Design the hinge piece that carries the needle drive of a handheld robot, 12 a year. Origin on the hinge, y along it, z up the arm, x toward the grip. A 3.96 mm shaft, with an M3 stud at its −y end that screws into this piece, joins it to a fixed fork 25.5 mm wide, with noses of 5.5 mm radius. The fork comes from the grip's side, parallel to the skin, with its root 6.5 mm from the hinge; the arm swings 40 degrees, from 25 to 65 degrees to the skin. Between the fork's cheeks turn a gear of 8 mm radius, its clutch and a lifting spring. The clutch drives this piece by a 4.98 mm round sleeve, radial at y = −5.65, reaching from 5.5 to 10.5 mm radius, with up to 0.95 N m. A 17 mm wide rail lies on y = −17, centred at x = −20, with M3 screws at z = 5 and 10.7 and two 2.5 mm dowels. The needle's bracket slides along the rail past this piece, its face at x = −11.5, from y = −11.2 to 4.5. A 6.3 mm motor rod with an M2 end thread starts at x = −5.25, y = 17, z = 6. A 5 x 2 mm sensor magnet ends at y = −30.4, and two wiper strips rub on the piece, the lower at 10.5 mm radius and the upper at 12.5 mm. The arm gets knocked.

Hollows, a window and two mounts at odd places suit printing, and the knocks call for tough nylon: PA12, sintered. Holes for shaft, sleeve and dowels are then reamed in one jig, since they set the arm's position.

The body is a 25 mm barrel. A hollow of 8.7 mm radius clears gear and spring, and a window lets the fork swing a few degrees past each end. Part of the drum is set back to 10.5 mm radius as the lower wiper's track. Grooves hold the spring's legs.

The sleeve's hole is 5 mm and works at about 8 mm radius: 950/8 = 119 N, or 6 MPa on the nylon.

The rail sits on a 13 mm deep boss, with 8 mm brass inserts. The rod's boss holds it over 13 mm in a hole 0.4 mm too wide, so the rod can be set parallel to the rail and bedded in epoxy.

The part in CadQuery (millimetres):

```python
"""Knuckle."""

import math
import cadquery as cq

SIDES = (-1, 1)
SEATS = {2: (2.4, 4.2, 6.4, 3), 2.5: (2.9, 4.9, 7, 4), 3: (3.4, 6, 7, 4)}
LONG_INSERT = 8  # M3, for the rail's screws and the pivot shaft's stud
GLUE = 0.1  # on the diameter of a glued seat
PLAY = 0.2  # from the cheeks of the sleeve's hole to the clutch's friction face
LEAD_IN = 0.3
PITCH = 50
PITCH_RANGE = (25, 65)
BARREL_R = 12.5
BARREL_Y = (-30.4, 25)
WHEEL_W = 5
SHAFT_BORE = 4
FORK_HALF = 12.75
WINDOW_HALF, WINDOW_R, WINDOW_EDGES = FORK_HALF + 0.3, 7, (77, 276)
WHEEL_ROOM = (8.7, 8.5)  # radius and half width of the knuckle's hollow round wheel and spring
DRUM_R = 10.5
DRUM_START = 177
CLUTCH_FLAT = 5.5
CLUTCH_FACE = (13, 0.6)
CLUTCH_TURN = 135
CLUTCH_SCREW_Y = -5.65
DRUM_END = -WHEEL_W / 2 - CLUTCH_FACE[1]
SLEEVE, SLEEVE_BORE, CLUTCH_FLOAT = (4.98, 5, 3.2), 5, 0.4  # the drive sleeve slides in the knuckle, so the shaft alone centres the hub
CLUTCH_SEAT = CLUTCH_FLAT + SLEEVE[1]
SPRING_WIRE, SPRING_R, SPRING_Y, SPRING_LEGS, SPRING_WRAP = 1.25, 7.2, (7.7, 3.3), (13.9, 7.5), (110, 85 + 3 * 360)
MAGNET_D, MAGNET_T = 5, 2
DECK = -11.5  # x of the side of rail and bracket that faces the grip
RAIL_W = 17
RAIL_Y = -17
RAIL_X = DECK - RAIL_W / 2
RAIL_WALL = 1.5
RAIL_HOLES = (5, 65, 125)
RAIL_SCREWS = (RAIL_HOLES[0], 10.7)
DOWEL_D, DOWEL_L, DOWEL_TIGHT, DOWELS = 2.5, 8, 0.03, [(-5.3, 9), (5.5, 3.5)]  # they clock the rail; x from its middle, z
BOSS_AT, BOSS_R, BOSS_Y, BOSS_ROUND, BOSS_BLEND = (-20.5, 4.5), 9.7, -30, 5.5, 3
STATOR_W = 12.5
ROD_D = 6.3
ROD_Y = 17
ROD_START = 6
ROD_X, ROD_SEAT = DECK + STATOR_W / 2, -3.5
ROD_BOSS_D, ROD_BOSS_Z, ROD_BED = 14, 19, 0.4  # takes the rod's bending; ROD_BED lets the rod be set true to the rail
BRACKET_Y = (-11.2, 4.5, 24.5)


def polar(r, angle):
    return r * math.cos(math.radians(angle)), r * math.sin(math.radians(angle))


def peg(at, way, d, length):
    return cq.Solid.makeCylinder(d / 2, length, cq.Vector(at), cq.Vector(way))


def lead_in(at, way, d):
    """The chamfer at the mouth of a bore that runs along way."""
    return cq.Solid.makeCone(d / 2 + LEAD_IN, d / 2 - LEAD_IN, 2 * LEAD_IN, cq.Vector(at), cq.Vector(way))


def slab(x, y, z):
    (x0, x1), (y0, y1), (z0, z1) = sorted(x), sorted(y), sorted(z)
    return cq.Solid.makeBox(x1 - x0, y1 - y0, z1 - z0, cq.Vector(x0, y0, z0))


def turned(angle):
    """Turns x toward z."""
    return cq.Location(cq.Vector(0, 0, 0), cq.Vector(0, 1, 0), -angle)


def insert_hole(at, way, m, beyond=1, length=None):
    """The seat of a glued brass insert, with room for the screw's tip."""
    length = length or SEATS[m][3]
    return [peg(at, way, m + 1 + GLUE, length + 0.1), peg(at, way, SEATS[m][0], length + beyond)]


def screw_hole(seat, way, m, length, sunk=20):
    """A clearance hole from the head's seat, and the counterbore behind it."""
    return [peg(seat, way, SEATS[m][0], length), peg(seat, -cq.Vector(way), SEATS[m][1], sunk)]


def rail_boss():
    """The rounded boss that carries the rail; its flanks run into the barrel."""
    (cx, cz), big = BOSS_AT, BARREL_R - 0.15
    heading, spread = math.degrees(math.atan2(cz, cx)), math.degrees(math.acos((big - BOSS_R) / math.hypot(cx, cz)))
    nose = [(cx + x, cz + z) for x, z in (polar(BOSS_R, heading + a) for a in (-spread, 0, spread))]
    return (
        cq.Workplane("XZ", origin=(0, RAIL_Y, 0))
        .moveTo(*nose[0])
        .threePointArc(nose[1], nose[2])
        .lineTo(*polar(big, heading + spread))
        .lineTo(*polar(big, heading - spread))
        .close()
        .extrude(RAIL_Y - BOSS_Y)
        .faces("<Y")
        .edges("not(>X)")
        .fillet(BOSS_ROUND)
    )


def leg_grooves():
    """They keep the torsion spring wound up in the knuckle; the fixed leg leaves its groove's end as the arm goes on"""
    angles = (SPRING_WRAP[0] - 90 + PITCH_RANGE[1] + 2, SPRING_WRAP[1] - 90 + PITCH)
    return [
        slab((0, SPRING_R + SPRING_WIRE / 2), (y - 0.8, y + 0.8), (0, way * (leg + 0.5))).moved(turned(angle))
        for angle, y, leg, way in zip(angles, SPRING_Y, SPRING_LEGS, SIDES)
    ]


def make_knuckle():
    near, far = BARREL_Y
    first, last = (a - 90 + PITCH for a in WINDOW_EDGES)

    def joins_barrel(edge):
        middle = edge.positionAt(0.5)
        return near + 0.1 < middle.y < RAIL_Y - 0.1 and abs(math.hypot(middle.x, middle.z) - BARREL_R) < 0.01

    # window for the fork; its edges meet the frame 3 degrees past each end of the range
    window = (
        cq.Workplane("XZ")
        .circle(WINDOW_R)
        .extrude(WINDOW_HALF, both=True)
        .union(
            cq.Workplane("XZ")
            .polyline([(0, 0), polar(20, last), polar(20, last + 55), polar(20, first - 55), polar(20, first)])
            .close()
            .extrude(WINDOW_HALF, both=True)
        )
    )
    # the lower wiper's track
    track = (
        cq.Workplane("XZ")
        .polyline([(0, 0), polar(20, DRUM_START), polar(20, last + 5)])
        .close()
        .extrude(WINDOW_HALF, both=True)
        .cut(cq.Workplane("XZ").circle(DRUM_R).extrude(WINDOW_HALF, both=True))
    )
    knuckle = (
        cq.Workplane(obj=peg((0, near, 0), (0, 1, 0), 2 * BARREL_R, far - near))
        .edges(">Y")
        .fillet(2)
        .union(rail_boss())
        .edges()
        .filter(joins_barrel)
        .fillet(BOSS_BLEND)
        .cut(slab((-20, DECK + 0.5), (RAIL_Y, BRACKET_Y[1] + 2.5), (-15, 15)))  # flat that rail and bracket pass
        .union(peg((ROD_X, ROD_Y, 0), (0, 0, 1), ROD_BOSS_D, ROD_BOSS_Z))
        .edges(">Z")
        .chamfer(1.2)
        .cut(window)
        .cut(track)
        .cut(cq.Workplane("XZ").circle(WHEEL_ROOM[0]).extrude(WHEEL_ROOM[1], both=True))
    )
    for side in SIDES:  # cheeks of the drive sleeve's hole, clear of the hub's flat
        cheek = slab((CLUTCH_FLAT + CLUTCH_FLOAT, WHEEL_ROOM[0] + 0.5), (-WHEEL_ROOM[1], DRUM_END - PLAY), (side * 1.5, side * CLUTCH_FLAT))
        knuckle = knuckle.union(cheek.moved(turned(CLUTCH_TURN)))
    seat = (CLUTCH_SEAT - CLUTCH_FLOAT, CLUTCH_SCREW_Y, 0)
    cuts = [
        peg((0, near, 0), (0, 1, 0), SHAFT_BORE, far - near),
        lead_in((0, far, 0), (0, -1, 0), SHAFT_BORE),
        lead_in((0, -WINDOW_HALF, 0), (0, -1, 0), SHAFT_BORE),
        peg((0, near, 0), (0, 1, 0), MAGNET_D + GLUE, MAGNET_T),
        *insert_hole((0, near + MAGNET_T, 0), (0, 1, 0), 3, length=LONG_INSERT),
        peg(seat, (-1, 0, 0), SLEEVE_BORE, SLEEVE[1]).moved(turned(CLUTCH_TURN)),
        peg(seat, (1, 0, 0), SEATS[3][1] + 0.5, 5).moved(turned(CLUTCH_TURN)),
        *leg_grooves(),
        peg((ROD_X, ROD_Y, ROD_START), (0, 0, 1), ROD_D + ROD_BED, ROD_BOSS_Z),
        lead_in((ROD_X, ROD_Y, ROD_BOSS_Z), (0, 0, -1), ROD_D + ROD_BED),
        *screw_hole((ROD_X, ROD_Y, ROD_SEAT), (0, 0, 1), 2, 12),
        *[cut for z in RAIL_SCREWS for cut in insert_hole((RAIL_X, RAIL_Y, z), (0, -1, 0), 3, 0.5, LONG_INSERT)],
        *[peg((RAIL_X + x, RAIL_Y, z), (0, -1, 0), DOWEL_D - DOWEL_TIGHT, DOWEL_L - RAIL_WALL + 0.5) for x, z in DOWELS],
    ]
    for cut in cuts:
        knuckle = knuckle.cut(cut)
    return knuckle


result = make_knuckle()
```
